- Moving work surface of a desktop CNC router. It slides front to back and must travel at least 135 mm.
- Datum: x from the machine's middle, z from the table; y from the bed's own centre unless noted.
- Runs on two 12 mm rods at x ±60, z 60, in four bushings of 16 mm outside diameter, 20 mm long.
- An upright nut bracket, 60 x 12 mm, stands under the centre and pushes with up to 130 N.
- Space along the machine, with y from the front wall's outer face: its inner face at y 12, motor face at y 308, back wall at y 348. The motor spans x ±21.2 and reaches z 77. Each end stop has a 3 mm buffer.
- The cutter tip comes down to z 80, over x -85 to 122.
- Work is held by M4 bolts at x -95.5, -42.5, 63.5 and 116.5, y 13.5.
- Underneath it carries two limit switches, each on two screws 9.5 mm apart about x -22, at y -73.4 and 49.4, and a cable clip on one screw at x -48, y 43.
- Loads: 20 N of work, 20 N of cutting, 130 N at the cutter when its drive stalls.
- 20 a year, among wood dust.

Rod tops at z 66 and the cutter tip at z 80 leave 14 mm. A 12 mm plywood panel fits with 1 mm of air on each side. It is routed from both faces, 275 x 160 mm.

**Travel.** A plain 160 mm panel would move 308 - 12 - 160 - 6 = 130 mm, which is too little. A rear notch, 48 x 24 mm, lets the motor in and gives 154 mm.

**Bushings.** Each lies in a cradle 1 mm deep under a cable tie. A plunge that stalls with 130 N at x 122 lifts the far side with 130 x 62/120 = 67 N, which the ties hold. They run in channels 1.5 mm deep, below the face that carries the work.

**Nut bracket.** It sits in a 4 mm deep mortise, under two countersunk screws.

**Hold-downs.** Tee nuts go in from below, in recesses 1.5 mm deep. Without these, the flange over the right-hand rod would touch it.

The part in CadQuery (millimetres):

```python
"""Bed. x and y run from its centre; z = 0 is its underside, which lies 67 above the table."""

from math import sqrt
import cadquery as cq

PLY = 12
CORNER = 2.2  # inside corners and dog-bone reliefs, for a 4 mm cutter
ROUND = 3  # outside corners at the notch's mouth
PLAY = 0.1  # of the bracket in its mortise, and of a bushing's length in its cradle
HOUSING_DEPTH = 4
PILOT = 2.1
CLEAR_M3 = 3.4
SINK = 6
BUFFER = 3  # height of the rubber feet and end buffers
BUSH_D = 16
BUSH_LENGTH = 20
TIE_THICK = 1
TIE_CHANNEL = 4
TIE_CHANNEL_DEPTH = 1.5
BED_TIE_HOLE = 3.9
SWITCH, SWITCH_HOLES = (20, 10, 6.4), 9.5
LEVER_TRIP = 3.2
LEVER_OVER = 1.1
SMALL_PILOT, SMALL_PILOT_DEPTH = 1.6, 9.5
Y_ROD_X = 60
Y_ROD_Z = 60
BED_WIDTH, BED_DEPTH, BED_Y, BED_TOP = 275, 160, 179, 79
BED_UNDER = BED_TOP - PLY
BED_NOTCH = (48, 24)  # clears the Y motor
BED_HOLES = (265, 143)
BED_BUSH_Y, BED_TIE_Y = 66, 71
BED_CRADLE = Y_ROD_Z + BUSH_D / 2 - BED_UNDER
Y_BRACKET = 60
Y_BRACKET_SCREWS = 44
Y_SWITCH_X = 22
WORK_AT = (90, 192.5)
HOLD_DOWN_X, HOLD_DOWN_SINK = (-95.5, -42.5, 63.5, 116.5), 1.5  # tee nuts under the bed, for the bolts that hold the work
TEE_FLANGE = 15
TEE_BARREL = 5.5
BED_CLIP_AT = (-40, 222)
SMALL_CLIP = 4
CLIP_REACH = 6
SIDES = (-1, 1)


def mortises(points, width, height, depth):
    """Pockets that take a square-cornered mate."""
    step = CORNER / sqrt(2) - 0.05
    reliefs = [
        (x + i * (width / 2 - step), y + j * (height / 2 - step))
        for x, y in points for i in SIDES for j in SIDES
    ]
    pockets = cq.Workplane("XY").pushPoints(points).rect(width, height).extrude(depth)
    return pockets.union(cq.Workplane("XY").pushPoints(reliefs).circle(CORNER).extrude(depth))


def cradles(points, diameter, length, depth):
    """Flat pockets on whose floor and two edges a bushing lies."""
    chord = round(2 * sqrt(depth * (diameter - depth)), 1)
    return mortises(points, chord, length + PLAY, depth)


def drill_under(points, diameter, depth):
    """Blind holes from the underside."""
    return cq.Workplane("XY").pushPoints(points).circle(diameter / 2).extrude(depth)


side, rear = BED_WIDTH / 2, BED_DEPTH / 2
notch_side, notch_end = BED_NOTCH[0] / 2, rear - BED_NOTCH[1]

BED_BUSHES = [(i * Y_ROD_X, j * BED_BUSH_Y) for i in SIDES for j in SIDES]
BED_TIES = [(i * Y_ROD_X, j * BED_TIE_Y) for i in SIDES for j in SIDES]
TIE_SPAN = BUSH_D + TIE_THICK
BED_TIE_HOLES = [(x + i * TIE_SPAN / 2, y) for x, y in BED_TIES for i in SIDES]
HOLD_DOWNS = [(x, WORK_AT[1] - BED_Y) for x in HOLD_DOWN_X]
BED_SCREWS = [(i * Y_BRACKET_SCREWS / 2, 0) for i in SIDES]
CLIP_EYE = (BED_CLIP_AT[0] - SMALL_CLIP / 2 - CLIP_REACH, BED_CLIP_AT[1] - BED_Y)

SET_BACK = SWITCH[1] / 2 + LEVER_TRIP - LEVER_OVER
SWITCH_EYES = [
    (-Y_SWITCH_X + i * SWITCH_HOLES / 2, y)
    for y in (
        -rear - BUFFER + SET_BACK + SWITCH[1] / 4,
        notch_end + BUFFER - SET_BACK - SWITCH[1] / 4,
    )
    for i in SIDES
]

bed = (
    cq.Workplane("XY")
    .box(BED_WIDTH, BED_DEPTH, PLY, centered=(True, True, False))
    .edges("|Z").fillet(5)
)
notch = (
    cq.Workplane("XY")
    .center(0, rear)
    .rect(BED_NOTCH[0], 2 * BED_NOTCH[1])
    .extrude(PLY)
)
bed = bed.cut(notch)
for y, radius in ((rear, ROUND), (notch_end, CORNER)):
    corners = cq.selectors.BoxSelector((-notch_side - 1, y - 1, 1), (notch_side + 1, y + 1, PLY - 1))
    bed = bed.edges("|Z").edges(corners).fillet(radius)

bed = (
    bed
    .cut(cradles(BED_BUSHES, BUSH_D, BUSH_LENGTH, BED_CRADLE))
    .cut(mortises([(0, 0)], Y_BRACKET + PLAY, PLY + PLAY, HOUSING_DEPTH))
)

# the ties lie below the face that the work lies on
bed = (
    bed.faces(">Z").workplane(origin=(0, 0, PLY))
    .rarray(*BED_HOLES, 2, 2).hole(CLEAR_M3)
    .pushPoints(BED_TIES).slot2D(TIE_SPAN + TIE_CHANNEL, TIE_CHANNEL).cutBlind(-TIE_CHANNEL_DEPTH)
    .pushPoints(BED_TIE_HOLES).hole(BED_TIE_HOLE)
    .pushPoints(HOLD_DOWNS).hole(TEE_BARREL - 0.1)
    .pushPoints(BED_SCREWS).cskHole(CLEAR_M3, SINK, 90)
)

result = (
    bed
    .cut(drill_under(HOLD_DOWNS, TEE_FLANGE + 1, HOLD_DOWN_SINK))
    .cut(drill_under([CLIP_EYE], PILOT, SMALL_PILOT_DEPTH))
    .cut(drill_under(SWITCH_EYES, SMALL_PILOT, SMALL_PILOT_DEPTH))
)
```
